A firebox lid, curved to 280 mm outside radius, lies flush in its drum with a gap of 2 all round, and this part seals the gap along one of the lid's two straight edges by resting on the drum when the lid is shut. Curved strips 30 wide already cover the lid's two curved edges, with 388 between them; hinge arms and handle brackets pass over this part and leave 3.5 above the lid's surface. It should lap the drum by at least 10 and be welded to the lid over a similar width, it gets hot from the fire, and 240 are needed a year.

The straight edges run along the drum, so a straight flat bar fits them and needs no rolling. I saw mild steel bar of 30 x 3 to 388, which closes the frame between the curved strips.

The 30 mm divide into 14 on the drum, 2 over the gap and 14 on the lid. The bar's middle thus lies over the gap, where it touches the curve. The edge of the opening is only 1 mm from that line, so the bar meets it almost without a gap.

At its long edges the flat bar stands off the curve by 15² / (2 x 280) = 0.4. With 3 of thickness its top corners reach 3.4, just inside the 3.5 left under the arms and brackets. The next stock thickness would foul them. Stove paint covers it.

The model, in FreeCAD:

```python
"""Lid edge strip."""

import FreeCAD as App
import Part
from FreeCAD import Vector

SHEET = 3
LID_WIDTH = 420
LAP = 14
STRIP = 30

length = LID_WIDTH + 2 * (LAP - STRIP)

result = Part.makeBox(SHEET, STRIP, length, Vector(-SHEET / 2, -STRIP / 2, -length / 2))
Part.show(result)
```
